A sensor mast stands on the top plate of a driverless pallet truck. Design the foot that joins the two, so that the mast, ready wired, can be set down and removed.

Coordinates in mm: x runs across the truck and y to its rear; the mast's axis is at x = 0, y = 140, and the top plate's upper face at z = 666. The mast is a steel pipe, 48.3 mm outside with a 3.2 mm wall. The top plate is 9.5 mm thick, has a 40 mm cable hole under the pipe, and ends 45 mm behind the axis. It can be threaded wherever you need. Two aerials, each 17 mm across at the base, stand 60 mm to either side and 28 mm ahead of the axis. A bundle of cables comes down the pipe.

Worst load: someone steadies himself on the mast, 200 N at 1,100 mm up, from any side. Yearly quantity 300.

The foot has to turn a moment of 200 N × 1.1 m = 220 N m into bolt forces. It is a flat plate in S355, welded to the pipe, with its outline and holes laser cut in one pass.

Four M10 bolts stand 37 mm to each side and 32 mm fore and aft, close to the pipe but with room for their heads beside the weld. Sideways, each pair pulls with 220 / 0.074 = 3.0 kN. Its lever to the pipe's wall is 13 mm. Over the plate's 90 mm depth and 9.53 mm thickness that is about 28 MPa. A push toward a corner is worse: one bolt pulls with 220 / 0.098 = 2.2 kN, 25 mm from the pipe's wall. Over the 87 mm that the plate measures across there, that is about 42 MPa, still far below the steel's 355 MPa. The plate is this thick mainly so that it stays flat under the weld and the mast stands straight.

It measures 100 × 90 mm. The width leaves 1.5 mm to each aerial, and the depth ends flush with the top plate. The 38 mm middle hole passes the cables and leaves steel under the pipe's whole wall. The 11 mm bolt holes let the mast be squared up. Tumbling breaks the edges.

CAD program (CadQuery, mm):

```python
"""Mast foot. x runs across the truck and y to its rear; the mast's axis is at x = 0, y = 140, and the top plate's upper face at z = 666."""

import cadquery as cq

T10 = 9.53
SIDES = (1, -1)  # right, left
TOP_Z = 666
MAST_Y = 140
MAST_BOLTS = [(s * 37, t * 32) for s in SIDES for t in SIDES]  # from the mast's axis

foot = (
    cq.Workplane("XY", origin=(0, MAST_Y, TOP_Z))
    .rect(100, 90)
    .extrude(T10)
    .edges("|Z")
    .fillet(8)
)
foot = foot.cut(
    cq.Workplane("XY", origin=(0, MAST_Y, TOP_Z))
    .pushPoints(MAST_BOLTS)
    .circle(11 / 2)
    .extrude(T10)
)
foot = foot.cut(
    cq.Workplane("XY", origin=(0, MAST_Y, TOP_Z))
    .circle(38 / 2)
    .extrude(T10)
)

result = foot
```
